This pin ties the foot of a palletizing robot's levelling rod to the turret, and the rod swings on it as the arm leans. All distances run inward from the outer face of the turret's iron ear. The ear is 45 mm thick, with a 56 mm bore and four M8 threads on a 74 mm circle. The rod's eye begins at 204 mm; its seal runs on 48 mm diameter from 204 to 212, a 1 mm shim follows, and two taper roller bearings of 40 mm bore fill 213 to 232 and 237 to 256. A washer with an M10 countersunk screw closes the stack at 256. The rod pulls or pushes with up to 6.5 kN at 237 mm, in dusty air. The yearly need is 150.

The rod runs far inside the ear, so the pin is a cantilever: 6.5 kN acts 192 mm from the ear's inner face. That gives 1.25 kN m, and a 55.96 mm body takes it at about 72 MPa. Tempered 42CrMo4 has ample margin; the thick body is there to limit bending, about 0.15 mm at the rod.

Every step gets smaller inward, so the pin slides in from outside: 55.96 mm through the ear, 47.96 mm under the seal, then a 39.986 mm journal, 44 mm long. The journal slides into the inner rings, so nothing is pressed through the rollers. Its shoulder at 212 mm backs the shim. Its end at 256 mm stops the washer, so the shim sets the preload and the screw does not.

A 90 mm flange, 10 mm thick, takes four M8 screws. The far end is tapped M10. The pin is turned from bar, ground on its fits and blackened.

The part in FreeCAD (millimetres):

```python
"""Anchor pin. Its origin lies under the flange, on the ear's outer face, and the brief's distances run from there toward -z."""

import math
import FreeCAD as App
import Part
from FreeCAD import Vector


def polar(radius, angle):
    return radius * math.cos(math.radians(angle)), radius * math.sin(math.radians(angle))


def bolt_circle(diameter, count, start=0.0):
    return [polar(diameter / 2, start + 360 * k / count) for k in range(count)]


NEAR, FAR = -1, 1  # the robot's right and left side
SMALL = dict(bore=40, width=19, seat=48, seal=8, thick=10, screw=8, screws=4)  # 32008
SHIM = 1
SLIP = 0.04
STANDING = 0.014  # the play in an inner ring whose load stands still, or that slides to take its preload (g6)
LEAD_IN = 1  # the chamfer of seats and shafts
ROD_EYE = (180, 246)
ROD_SHOULDER = 5
EAR_PLATES = {NEAR: (50, 95), FAR: (405, 450)}


def turned(profile):
    """A solid of revolution about z, from corners (radius, z)."""
    points = [Vector(r, 0, z) for r, z in profile]
    face = Part.Face(Part.makePolygon(points + points[:1]))
    return face.revolve(Vector(0, 0, 0), Vector(0, 0, 1), 360)


PITCH = {3: 0.5, 4: 0.7, 5: 0.8, 6: 1, 8: 1.25, 10: 1.5, 12: 1.75, 16: 2, 20: 2.5}
TAP_DRILL = {3: 2.5, 4: 3.3, 5: 4.2, 6: 5, 8: 6.8, 10: 8.5, 12: 10.2, 16: 14, 20: 17.5}
CLEAR = {3: 3.4, 4: 4.5, 5: 5.5, 6: 6.6, 8: 9, 10: 11, 12: 13.5, 16: 17.5, 20: 22}
RUN_OUT, POINT = 3, 0.3  # pitches drilled past a thread; the drill's point, in diameters


def tapped_hole(d, depth, z):
    """What the drill and the tap take out, from a mouth at z upward."""
    drill = TAP_DRILL[d]
    full = depth + RUN_OUT * PITCH[d]
    return turned([
        (0, z),
        (d / 2, z),
        (d / 2, z + depth),
        (drill / 2, z + depth),
        (drill / 2, z + full),
        (0, z + full + POINT * drill),
    ])


def pin_bolts(pivot):
    return bolt_circle(pivot["circle"], pivot["screws"], 180 / pivot["screws"])


ANCHOR_D = 56
ANCHOR = dict(SMALL, seat=ANCHOR_D, flange=90, circle=74)


def stepped(steps, start, chamfer):
    """The corners (radius, z) of an outside, with every proud edge chamfered."""
    points, z = [], start
    for k, (d, length) in enumerate(steps):
        r, cut = d / 2, []
        for n in (k - 1, k + 1):
            rise = (d - steps[n][0]) / 2 if 0 <= n < len(steps) else 2 * chamfer
            cut.append(min(chamfer, rise / 2, length / 3) if rise > 0.4 else 0)
        points += [(r - cut[0], z), (r, z + cut[0])] if cut[0] else [(r, z)]
        z += length
        points += [(r, z - cut[1]), (r - cut[1], z)] if cut[1] else [(r, z)]
    return points


END_SCREW = 10
ROD_JOURNAL = SHIM + 2 * SMALL["width"] + ROD_SHOULDER  # an end washer seats on its pin, so the shim sets the preload, not the screw
ANCHOR_Y = EAR_PLATES[FAR][1]

# the steps from the journal up to the flange
body = [(SMALL["seat"] - SLIP, SMALL["seal"] + 6), (ANCHOR_D - SLIP, ANCHOR_Y - ROD_EYE[1] - 6)]
start = -ROD_JOURNAL - sum(length for _, length in body)
top = ANCHOR["thick"]
outside = [(ANCHOR["bore"] - STANDING, ROD_JOURNAL), *body, (ANCHOR["flange"], ANCHOR["thick"])]

pin = turned([(0, start), *stepped(outside, start, LEAD_IN), (0, top)])

cuts = [
    Part.makeCylinder(CLEAR[ANCHOR["screw"]] / 2, ANCHOR["thick"] + 1, Vector(x, y, -1))
    for x, y in pin_bolts(ANCHOR)
]
cuts.append(tapped_hole(END_SCREW, 26, start))

result = pin.cut(cuts).removeSplitter()
Part.show(result)
```
